A guard strip runs along each side of a tracked robot, above its road rollers. Four of these posts hold it off the rail that carries the rollers. From the rail's outer face to the guard's inner face is 73 mm. At the rail end an M6 screw arrives through the rail and reaches 10 into the post; at the guard end another M6 reaches 12 in. Both lie on the post's axis. The nearest roller surfaces are 23 from that axis. Stones caught by the track may push on the guard with up to 600 N across the posts, shared by the four, at 77 from the rail. Mud and water get everywhere. The yearly need is 480.

A plain round post does this job: 12 mm bright bar of 6061, faced to 73 and tapped M6 at both ends. The threads are 14 deep, so neither screw bottoms.

Each post takes 150 N at 77, or 11.6 N m at the rail. The section there is a 12 mm round with a 6 mm thread in it, and sees about 73 MPa against a yield near 275. The radius of 6 leaves 17 to the rollers, so mud can fall through. The ends have chamfers of 0.5 so that no burr holds the faces apart. Black anodising protects it.

CAD program (CadQuery, mm):

```python
"""Long pillar."""

import cadquery as cq

LONG_PILLAR = 73
PITCH = {3: 0.5, 4: 0.7, 5: 0.8, 6: 1, 8: 1.25, 12: 1.75}


def tapped(m, depth):
    """Blind thread, with the tap drill three pitches deeper."""
    pitch = PITCH[m]
    core, floor = round(m - pitch, 1), depth + 3 * pitch
    return (
        cq.Workplane("XZ")
        .polyline([
            (0, 0),
            (m / 2, 0),
            (m / 2, -depth),
            (core / 2, -depth),
            (core / 2, -floor),
            (0, -floor - 0.3 * core),
        ])
        .close()
        .revolve(360, (0, 0), (0, 1))
    )


d = 12
length = LONG_PILLAR

thread = tapped(6, 14)

result = (
    cq.Workplane("XY")
    .circle(d / 2)
    .extrude(length)
    .faces("<Z or >Z")
    .edges()
    .chamfer(0.5)
    .cut(thread.translate((0, 0, length)))
    .cut(thread.mirror("XY"))
)
```
